On top of a rental robot sits a mushroom button that cuts the motors. It needs a mount that lifts it off the sheet-metal deck, because nothing may hang through the deck.
- Switch: M16 x 1 neck, 16 mm long under its 20 mm collar, with terminals 5 mm further down. Its panel nut is 19 mm across flats and 3 mm thick.
- Deck: 2.5 mm thick and flat, with two 3.4 mm holes 28 mm apart, side by side across the robot and centred under the switch. Screws can be driven from below.
- Two 2 mm leads leave toward the robot's back, along the deck.
- People hit the button hard: 100 N straight down. They also twist it to release it.
- The nut can't be reached with a spanner once the mount is closed round it.
- 100 a year, indoors.

One hundred small blocks with a shaped cavity suit printing: no tool is needed, and the hexagon costs nothing extra. The housing is solid PETG, 38 mm in diameter and 30 mm high.

The switch reaches 21 mm below its collar, so 9 mm stays free above the deck for the leads to bend. The top is 4 mm thick. Under it a hexagon 19.3 mm across flats holds the nut, so the switch screws in from above without a spanner. Against twisting, a tightened thread alone isn't enough: PETG creeps under that clamping, so in time a twist could turn the whole switch and wring its leads. The neck's thread is therefore roughened and bonded to the nut with a little epoxy as the switch is screwed in; the hexagon keeps both from turning. A worn switch is then replaced together with its nut and housing. The collar is slightly wider than the hexagon's flats, so a blow passes almost straight into the walls.

Two 2.3 mm pilot holes, 9 mm deep, take 2.9 mm tapping screws from below. A window 10 mm wide and 14 mm high lets the leads out at the back. Printed top down, both cavity and window open upward and need no support.

CAD program (build123d, mm):

```python
"""Stop housing. It lifts the stop switch's body over the deck. The hexagon inside holds the nut, to which the switch's thread is bonded, and the leads leave at the back."""

from build123d import *

BUTTON_THREAD = 16
BUTTON_NUT_AF = 19
HOLDER_PLAY = 0.3
STOP_D = 38
STOP_H = 30
STOP_TOP_T = 4
STOP_WINDOW = (10, 14)
STOP_SCREWS = 28
STOP_PILOT = (2.3, 9)
XC = Align.CENTER
YC = Align.CENTER
LOW = Align.MIN
UP = (XC, YC, LOW)

with BuildPart() as body:
    Cylinder(STOP_D / 2, STOP_H, align=UP)
    chamfer(body.edges().sort_by(Axis.Z)[-1], 1)
    with BuildSketch():
        RegularPolygon((BUTTON_NUT_AF + HOLDER_PLAY) / 2, 6, major_radius=False, rotation=30)
    extrude(amount=STOP_H - STOP_TOP_T, mode=Mode.SUBTRACT)
    Hole((BUTTON_THREAD + HOLDER_PLAY) / 2)
    Box(STOP_WINDOW[0], STOP_D, STOP_WINDOW[1], align=(XC, LOW, LOW), mode=Mode.SUBTRACT)
    with GridLocations(STOP_SCREWS, 0, 2, 1):
        Cylinder(STOP_PILOT[0] / 2, STOP_PILOT[1], align=UP, mode=Mode.SUBTRACT)

result = body.part
```
